Crews slide flight batteries into a drone with gloves on, and each battery must find its socket blind. Design the tray that guides it; there are six per aircraft, so 72 a year.

The battery is 85 mm deep, 220 mm wide and 266 mm high, weighs 5.2 kg and has lower side edges rounded to 8 mm. Its contact pins stand 18 mm out of its back. It slides in radially until flush with the body's face, 403 mm from the axis. The tray lies on the lower deck. Neighbouring panels leave 226 mm of width.

The socket stands on the tray between 278 and 317.5 mm from the axis, held from below by two M5 screws at 288 mm, 36 mm either side of the middle. Its contacts catch pins that are up to 0.6 mm off sideways. Two M6 thumb screws come up through deck and tray into the battery, at 380 mm and 80 mm either side.

The socket's 0.6 mm catch sets the fit. The tray is 220.6 mm wide inside, set on the brake with a block of that width, so a 220 mm battery has 0.3 mm of play on each side. Even pushed in askew, its pins then meet the lead-in, provided the socket is centred in the tray before its screws are tightened: as they reach the socket, only 403 - 317.5 - 18 = 67.5 mm of the battery is in the tray, and their tips are at most 0.3 + 18 x 0.6 / 67.5 = 0.46 mm off. With 0.5 mm of play on each side they could be 0.5 + 18 x 1 / 67.5 = 0.77 mm off, and miss the lead-in by 0.17 mm.

A shallow channel is enough: 1.6 mm 5052, laser cut, with two walls 30 mm high bent on the brake. Outside it measures 223.8 mm, inside the 226 mm available. The inner bend radius of 1.6 mm stays clear of the battery's 8 mm edges.

The tray runs from 272 mm to 403 mm, so it starts guiding at the body's face and ends just behind the socket. The socket's own screws pass through 5.5 mm holes and clamp the tray to the deck, so it needs none of its own. Two 6.6 mm holes let the thumb screws through.

Hands meet its edges at every battery change, so it is tumbled. It stays bare, as sliding would wear paint away.

CAD program (build123d, mm):

```python
"""Pack tray."""

from collections import namedtuple
from build123d import *

CLEAR = {3: 3.4, 4: 4.5, 5: 5.5, 6: 6.6, 8: 9, 10: 11}  # ISO 273, medium
UP = (0, 0, 1)
PANEL_FACE = 403
PACK = (85, 220, 266)
TRAY_T, TRAY_WALL, TRAY_BACK = 1.6, 30, 272  # 14 gauge, stiff enough to be tumbled
THUMB_SCREWS, SOCKET_SCREWS = [(380, -80), (380, 80)], [(288, -36), (288, 36)]
Bore = namedtuple("Bore", "at along d depth tap thread sink ream", defaults=(0, 0, 0, False))


def cut_bores(bores):
    """Drills, taps, reams and countersinks the part that is being built."""
    tools = []
    for b in bores:
        plane = Plane(b.at, z_dir=b.along)
        half = [(0, -1), (max(b.sink, b.tap, b.d) / 2, -1)]
        if b.sink:
            half += [(b.sink / 2, 0), (b.d / 2, (b.sink - b.d) / 2)]
        if b.tap:
            half += [(b.tap / 2, b.thread)] + [(b.d / 2, b.thread)] * (b.depth > b.thread)
        if b.depth > b.thread:
            half += [(b.d / 2, b.depth)]
        outline = Wire.make_polygon([(r, 0, z) for r, z in half + [(0, b.depth)]])
        tools.append(plane * Solid.revolve(Face(outline), 360, Axis.Z))
    add(tools, mode=Mode.SUBTRACT)


def channel(path, thickness, width, plane):
    """A bent strip: path is its outer face in the plane, and every bend has an inner radius of one thickness."""
    with BuildSketch(plane) as section:
        outer = Wire.make_polygon([(*p, 0) for p in path], close=False)
        ways = [(Vector(b) - Vector(a)).normalized() for a, b in zip(path, path[1:])]
        lefts = [Vector(-w.Y, w.X) for w in ways]
        inner = [Vector(p) + (lefts[max(k - 1, 0)] + lefts[min(k, len(lefts) - 1)]) * thickness / (2 if k in (0, len(path) - 1) else 1) for k, p in enumerate(path)]
        Polygon(*path, *[(p.X, p.Y) for p in inner[::-1]], align=None)
        for corners, radius in ((inner[1:-1], thickness), ([Vector(v) for v in outer.vertices()][1:-1], 2 * thickness)):
            fillet([v for v in section.vertices() if any((Vector(v) - c).length < 1e-6 for c in corners)], radius)
    extrude(section.sketch, width / 2, both=True)


TRAY_HALF = PACK[1] / 2 + 0.3 + TRAY_T  # so little play that the pins of a pack pushed in askew still meet the socket's lead-in
TRAY_SECTION = [(-TRAY_HALF, TRAY_WALL), (-TRAY_HALF, 0), (TRAY_HALF, 0), (TRAY_HALF, TRAY_WALL)]

with BuildPart() as part:
    channel(TRAY_SECTION, TRAY_T, PANEL_FACE - TRAY_BACK, Plane.YZ.offset((PANEL_FACE + TRAY_BACK) / 2))
    cut_bores([Bore((*p, 0), UP, CLEAR[6], TRAY_T) for p in THUMB_SCREWS] + [Bore((*p, 0), UP, CLEAR[5], TRAY_T) for p in SOCKET_SCREWS])

result = part.part
```
